Rear steering on a field robot passes from a motor shaft to a wheel fork by a 3 mm wire rope round two equal drums, four drums to a robot and 80 a year. Each is welded to a shaft collar 34 mm in diameter and 3.5 high; at the motor's end the shaft is 36 mm thick above that collar. On the fork the drum lies in a gap 6.5 mm high where a fixed stop stands 53 mm from the axis. The rope runs at 45 mm radius and pulls up to 890 N through a swaged stop 8 wide, 7 deep and 5.5 high; a separate clip, held by an M4 screw, shuts that stop in, and on the fork the drum also carries a ring magnet, 60 x 44 x 2 mm, facing up. Mud and water reach it.

The gap allows a disc 5.5 mm thick, which leaves 1 mm above it, and the fixed stop allows 102 mm diameter. I turn it from 304 bar, because groove, bore and magnet seat are all round and must share one axis.

The groove is 3.1 wide with its root at 87 mm, which puts the rope's middle at 45 mm radius between two rims of 1.2 mm. The bore is 34.1 for 3.5 mm, to sit over the collar for welding; above it a recess of 60.2 by 2 mm takes the magnet flush.

A milled notch, 8.1 wide and open outward from 41.5 mm radius, takes the swaged stop. The stop bears on about 23 mm² of its side, so 890 N makes 39 MPa. The M4 thread sits at 36 mm radius, between recess and notch. Drums without a magnet keep the recess, which there clears the 36 mm shaft above the collar, so one part serves both ends.

The model, in FreeCAD:

```python
"""Rope drum."""

import FreeCAD as App
import Part
from FreeCAD import Vector

COLLAR_D, COLLAR_H = 34, 3.5
ROPE_D, ROPE_R, DRUM_D, DRUM_T, NIPPLE = 3, 45, 102, 5.5, (8, 7)  # rear steering rope, its radius on the drums, and its swaged stops
KEEPER_SCREW_R = 36
RING_MAGNET = (60, 44)

ROPE_GROOVE = (2 * ROPE_R - ROPE_D, (DRUM_T - ROPE_D - 0.1) / 2, ROPE_D + 0.1)
DRUM = ([(DRUM_D, 0, 0.2), (DRUM_D, DRUM_T, 0.2)], [(COLLAR_D + 0.1, 0, 0.5), (COLLAR_D + 0.1, COLLAR_H), (RING_MAGNET[0] + 0.2, COLLAR_H), (RING_MAGNET[0] + 0.2, DRUM_T, 0.2)])
NOTCH_W, NIPPLE_FLOOR = NIPPLE[0] + 0.1, ROPE_R - NIPPLE[1] / 2


def contour(profile):
    """The half section of a turned piece in the XZ plane with its chamfers: up the outside, down the inside."""
    outside, inside = profile
    loop, points = outside + inside[::-1], []
    for k, (d, z, *cut) in enumerate(loop):
        corner = Vector(d / 2, 0, z)
        if not cut:
            points.append(corner)
            continue
        for near in (loop[k - 1], loop[(k + 1) % len(loop)]):
            way = (Vector(near[0] / 2, 0, near[1]) - corner).normalize()
            points.append(corner + way * cut[0])
    return points


def turn(profile, grooves=()):
    """Revolves a profile about z, and cuts its grooves."""
    points = contour(profile)
    section = Part.Face(Part.makePolygon(points + [points[0]]))
    piece = section.revolve(Vector(0, 0, 0), Vector(0, 0, 1), 360)
    for d, z, width in grooves:
        ring = Part.makeCylinder(d, width, Vector(0, 0, z))
        core = Part.makeCylinder(d / 2, width, Vector(0, 0, z))
        piece = piece.cut(ring.cut(core))
    return piece


drum = turn(DRUM, [ROPE_GROOVE])
notch = Part.makeBox(NOTCH_W, DRUM_D - NIPPLE_FLOOR, DRUM_T + 2, Vector(-NOTCH_W / 2, NIPPLE_FLOOR, -1))
keeper_screw = Part.makeCylinder(4 / 2, DRUM_T + 2, Vector(0, KEEPER_SCREW_R, -1))

result = drum.cut(notch).cut(keeper_screw)
Part.show(result)
```
